- Purpose: the metal core in the neck of a cast rubber suction cup. It joins the cup to its flange and is scrapped with the worn rubber.
- Datum: the insert's top face, heights upward.
- Rubber neck: 63.5 mm outside diameter, from −1 to −8. It must hold and seal on the metal.
- Flange: a 35.92 mm pilot comes down to −1 and needs centring and a hard stop. Under it lies a 27 × 32 × 2 mm washer, to be squeezed by a fifth.
- Clamping screw: 26.44 mm across its thread, from below. Its 31 mm collar bears at −5, has a 0.4 mm radius under it, and must pull out freely.
- Loads: 373 N down from the rubber, 2.8 kN of clamping, a hand twist of a few newton metres, 60 kPa of vacuum.
- Quantity: 1,500 a year.

The rubber must not pull off even if its bond weakens, so the insert carries a 59 mm disc, 3 mm thick, inside the neck. Rubber covers it by 2 mm above and below and 2.25 mm round the rim. The ledge on top of the disc, from 48 to 59 mm, has about 840 mm² between its holes, so 373 N presses on it with 0.4 MPa. Twelve 3 mm holes let the rubber join through the disc and take the twist.

Every face is round, so I turn it from aluminium 6061-T6 bar, knurl the disc's rim, drill the holes, then blast and prime it for the bond. The model leaves the knurl out.

A 36 mm socket centres the pilot and stops it at 1 mm. Below, a seat 34 mm wide and 1.6 mm deep gives the washer its squeeze and room to bulge. The 26.6 mm bore lets the screw pass, a 0.5 mm chamfer clears its radius, and a 32 mm recess takes the collar.

The model, in FreeCAD:

```python
"""Neck insert. Anchors the neck by a knurled, drilled and primed disc, and centres the flange. Origin: the middle of its bare top face."""

import FreeCAD as App
import Part
from FreeCAD import Vector

INSERT_FACE_Z = 46.5
NECK_TOP_Z = 45.5
SOCKET_D = 36.0  # H8 pilot bore of the insert
SOCKET_DEPTH = 1.0
LEAD_IN = 0.3
TOOL_R = 0.4
WASHER_T = 2.0
WASHER_SQUEEZE = 0.2
CAP_D = 48.0
CAP_EDGE = INSERT_FACE_Z - NECK_TOP_Z
ANCHOR_D = 59.0
ANCHOR_T = 3.0
ANCHOR_DROP = 3.0
ANCHOR_HOLE_D = 3.0
ANCHOR_CIRCLE_D = 53.0
ANCHOR_HOLES = 12
HUB_D = 36.0
INSERT_H = 9.0
INSERT_BORE_D = 26.6  # the clamping screw passes freely, so a worn cup lifts off once it is out
BORE_LEAD = 0.5  # clears the radius under the collar
RECESS_D = 32.0  # sinks the clamping screw's collar into the hub
RECESS_DEPTH = 4.0
SEAT_D = 34.0  # room for the washer to bulge
SEAT_DEPTH = SOCKET_DEPTH + WASHER_T * (1 - WASHER_SQUEEZE)


def rim(part, d, z):
    """The round edge of that diameter at that height."""
    return [e for e in part.Edges if isinstance(e.Curve, Part.Circle)
            and abs(2 * e.Curve.Radius - d) < 0.01 and (e.Curve.Center - Vector(0, 0, z)).Length < 0.01]


anchor_under = -ANCHOR_DROP - ANCHOR_T
recess_z = RECESS_DEPTH - INSERT_H
profile = [
    (RECESS_D / 2, -INSERT_H), (HUB_D / 2, -INSERT_H), (HUB_D / 2, anchor_under),
    (ANCHOR_D / 2, anchor_under), (ANCHOR_D / 2, -ANCHOR_DROP), (CAP_D / 2, -ANCHOR_DROP),
    (CAP_D / 2, 0), (SOCKET_D / 2, 0), (SOCKET_D / 2, -SOCKET_DEPTH), (SEAT_D / 2, -SOCKET_DEPTH),
    (SEAT_D / 2, -SEAT_DEPTH), (INSERT_BORE_D / 2, -SEAT_DEPTH), (INSERT_BORE_D / 2, recess_z), (RECESS_D / 2, recess_z),
]
points = [Vector(x, 0, z) for x, z in profile]
face = Part.Face(Part.makePolygon(points + points[:1]))
body = face.revolve(Vector(0, 0, 0), Vector(0, 0, 1), 360)
body = body.makeChamfer(CAP_EDGE, rim(body, CAP_D, 0))
body = body.makeChamfer(LEAD_IN, rim(body, SOCKET_D, 0) + rim(body, HUB_D, -INSERT_H) + rim(body, RECESS_D, -INSERT_H))
body = body.makeChamfer(BORE_LEAD, rim(body, INSERT_BORE_D, recess_z))
body = body.makeChamfer(LEAD_IN, rim(body, ANCHOR_D, -ANCHOR_DROP) + rim(body, ANCHOR_D, anchor_under))
body = body.makeFillet(TOOL_R, rim(body, CAP_D, -ANCHOR_DROP) + rim(body, HUB_D, anchor_under))

hole = Part.makeCylinder(ANCHOR_HOLE_D / 2, INSERT_H, Vector(ANCHOR_CIRCLE_D / 2, 0, -INSERT_H))
holes = [hole.rotated(Vector(0, 0, 0), Vector(0, 0, 1), i * 360 / ANCHOR_HOLES) for i in range(ANCHOR_HOLES)]

result = body.cut(holes)
Part.show(result)
```
